A mower's deck is raised by a cross shaft that turns in the two side walls of a welded chassis. This part carries one end of the shaft. We need 300 a year.

Datum: the wall's outer face, z outward.
- Wall: 12.6 mm thick in all, with a 38.4 mm hole and four M6 threads on a 52 mm circle.
- Shaft: 17 mm journal, ending at z = -18.5.
- Bearing: spherical plain bearing 17 × 30 × 14, outer ring 10 wide, its middle at z = -27.5. It takes up the lean of the welded walls.
- Load: 5 kN across the shaft, when the deck's corner meets a stump.
- Room: a round plate of 194 mm diameter lies on the same face, 130 mm away centre to centre.
- It must come off from outside. Mud and wet grass reach it there.

The bearing sits 27.5 mm inside the wall's outer face, so the block is a flanged cup that goes in from outside. It is turned from S235 bar and zinc-plated.

The 38 mm body passes the 38.4 mm hole. The 64 mm flange, 8 mm thick, takes four M6 screws and clears the neighbouring plate by 1 mm. The seat is bored 0.02 mm under the bearing's 30 mm, which holds the ring by a press fit against a shoulder with a 26 mm bore. That bore leaves the ball free to tilt.

The outer end is closed, so mud can't reach the bearing from the wheel's side. The cup's floor stays 3.5 mm clear of the shaft's end. At 5 kN the solid 38 mm root at the flange, 27.5 mm from the bearing's middle, bends with about 26 MPa, so plain steel is enough.

CAD program (FreeCAD, mm):

```python
"""Pivot block. Holds a spherical bearing, which takes up the lean of the welded tub."""

import math
import FreeCAD as App
import Part
from FreeCAD import Vector

T10 = 9.53
CLEAR = {3: 3.4, 4: 4.5, 5: 5.5, 6: 6.6, 8: 9, 10: 11, 12: 13.5}
GRIP = 0.02
END_PLAY = 1
TUB_HALF = 234
DRIVE_X = TUB_HALF + T10
LIFT_SHOULDER = 208
SPHERICAL = (17, 25, 30, 14, 10)  # GE17: bore, ball, outside, width of the inner and of the outer ring
SPHERICAL_X = LIFT_SHOULDER + END_PLAY + SPHERICAL[3] / 2
BLOCK_D, BLOCK_FLANGE, BLOCK_T, BLOCK_PCD = 38, 64, 8, 52


def polar(r, angle):
    return r * math.cos(math.radians(angle)), r * math.sin(math.radians(angle))


def circle(pcd, count, start=0):
    return [polar(pcd / 2, start + k * 360 / count) for k in range(count)]


def section(*corners):
    """Half the section of a turned piece through corners (diameter, z) or (diameter, z, chamfer)."""
    spots, points = [Vector(c[0] / 2, 0, c[1]) for c in corners], []
    for k, (c, spot) in enumerate(zip(corners, spots)):
        if len(c) > 2:
            for n in (k - 1, (k + 1) % len(spots)):
                points.append(spot + (spots[n] - spot).normalize() * c[2])
        else:
            points.append(spot)
    return Part.Face(Part.makePolygon(points + points[:1]))


def holes(d, low, high, places=((0, 0),)):
    return [Part.makeCylinder(d / 2, high - low, Vector(x, y, low)) for x, y in places]


d, width = SPHERICAL[2], SPHERICAL[4]
seat = SPHERICAL_X + width / 2 - DRIVE_X
low = seat - width - 0.5
half = section(
    (d - GRIP, low, 0.5),
    (BLOCK_D, low, 1),
    (BLOCK_D, 0),
    (BLOCK_FLANGE, 0, 0.5),
    (BLOCK_FLANGE, BLOCK_T, 1),
    (0, BLOCK_T),
    (0, low + 18),
    (26, low + 18),
    (26, seat),
    (d - GRIP, seat),
)
bearing = half.revolve(Vector(0, 0, 0), Vector(0, 0, 1), 360)
bearing = bearing.cut(holes(CLEAR[6], 0, BLOCK_T, circle(BLOCK_PCD, 4, 45)))

result = bearing
Part.show(result)
```
